A soldering robot's iron hangs beside a vertical turning shaft. This part joins the two and makes the iron adjustable. Take the tip's point as the origin, with x sideways and y up.

- Iron's mount: two 5 mm dowels and, between them, two M4 screws, all on a 192 mm radius about the tip. The dowels are 7 degrees apart and stand at 61.5 and 68.5 degrees from x when the iron leans 21 degrees.
- Shaft's clamp: a flat face with a level tongue, 7.96 mm wide and 1.8 mm high, at y = 192. Its two M4 screws are 22 mm apart, at x = 16.5 and 38.5 when the tip is farthest to the left.
- Lean: adjustable by at least 10 degrees, including 21, with the tip staying within 1 mm.
- The tip must also shift sideways by at least 25 mm against the shaft.
- The tip presses with up to 8 N.

300 a year, indoors, near a 400 °C tip.

If the iron is to lean without moving its tip, it must swing about the tip. The plate is therefore a piece of ring centred there, with radii of 179 and 205 mm, and a curved slot at 192 mm. The slot spans 20 degrees between its end centres. The dowels take up 7, so 13 are left for the lean.

The slot is 5.04 mm wide. That play over dowels 23.4 mm apart can shift the tip by 0.04 / 23.4 x 192 = 0.33 mm either way. The M4 screws clamp through the same slot.

A straight groove, 8 mm wide and 2 mm deep, fits the clamp's tongue and keeps the plate level. A 4.5 mm slot along it gives 29 mm of sideways shift.

The plate is 6 mm of 6061. A push of 8 N on the tip, square to the plate, twists it with 8 x 192 = 1,540 N mm, which is only about 10 MPa beside the groove. Everything is milled from one side in one set-up.

CAD program (FreeCAD, mm):

```python
"""Arc plate. About the tip's point. The curved slot sets the iron's lean; the straight groove sets the tip's distance from the shaft's axis."""

import math
import FreeCAD as App
import Part
from FreeCAD import Vector


def polar(radius, degrees):
    return Vector(radius * math.cos(math.radians(degrees)), radius * math.sin(math.radians(degrees)), 0)


CLEAR = {2: 2.4, 3: 3.4, 4: 4.5, 5: 5.5, 6: 6.6, 8: 9}
TIP_X = -27
TIP_X_RANGE = (TIP_X, 2)  # the arc plate slides on the clamp's tongue; at 0 the tip lies on the shaft's axis
ARC_R, ARC_T, ARC_ANGLES, ARC_SLOT = (179, 205), 6, (50, 98), (52, 72)
ARC_MID = sum(ARC_R) / 2
ARC_SCREW_X = (-10.5, 11.5)
GROOVE_W = 8
GROOVE_DEPTH = 2
ARC_PLAY = 0.04
TILT_DOWEL_D = 5


def prism(span, curves):
    """Extrudes a closed outline drawn in (x, y) over a span of z."""
    face = Part.Face(Part.Wire([c.toShape() for c in curves]))
    face.translate(Vector(0, 0, span[0]))
    return face.extrude(Vector(0, 0, span[1] - span[0]))


def arc(radius, start, end):
    return Part.Arc(polar(radius, start), polar(radius, (start + end) / 2), polar(radius, end))


def slot(center, width, travel, zs):
    r = width / 2
    x0, x1, y = center[0] - travel / 2, center[0] + travel / 2, center[1]
    return prism(zs, [
        Part.LineSegment(Vector(x0, y - r, 0), Vector(x1, y - r, 0)),
        Part.Arc(Vector(x1, y - r, 0), Vector(x1 + r, y, 0), Vector(x1, y + r, 0)),
        Part.LineSegment(Vector(x1, y + r, 0), Vector(x0, y + r, 0)),
        Part.Arc(Vector(x0, y + r, 0), Vector(x0 - r, y, 0), Vector(x0, y - r, 0)),
    ])


def arc_slot(radius, width, angles, zs):
    r = width / 2
    a0, a1 = angles
    return prism(zs, [
        arc(radius + r, a0, a1),
        Part.Arc(polar(radius + r, a1), polar(radius, a1) + polar(r, a1 + 90), polar(radius - r, a1)),
        arc(radius - r, a1, a0),
        Part.Arc(polar(radius - r, a0), polar(radius, a0) + polar(r, a0 - 90), polar(radius + r, a0)),
    ])


first, last = ARC_SCREW_X[0] - TIP_X_RANGE[1], ARC_SCREW_X[1] - TIP_X_RANGE[0]
a0, a1 = ARC_ANGLES
plate = prism((-ARC_T, 0), [
    arc(ARC_R[1], a0, a1),
    Part.LineSegment(polar(ARC_R[1], a1), polar(ARC_R[0], a1)),
    arc(ARC_R[0], a1, a0),
    Part.LineSegment(polar(ARC_R[0], a0), polar(ARC_R[1], a0)),
])
plate = plate.makeFillet(4, [e for e in plate.Edges if e.BoundBox.ZLength > ARC_T / 2])
plate = plate.cut(arc_slot(ARC_MID, TILT_DOWEL_D + ARC_PLAY, ARC_SLOT, (-ARC_T, 0)))
for width, depth in ((GROOVE_W, GROOVE_DEPTH), (CLEAR[4], ARC_T)):
    plate = plate.cut(slot(((first + last) / 2, ARC_MID), width, last - first, (-depth, 0)))

result = plate
Part.show(result)
```
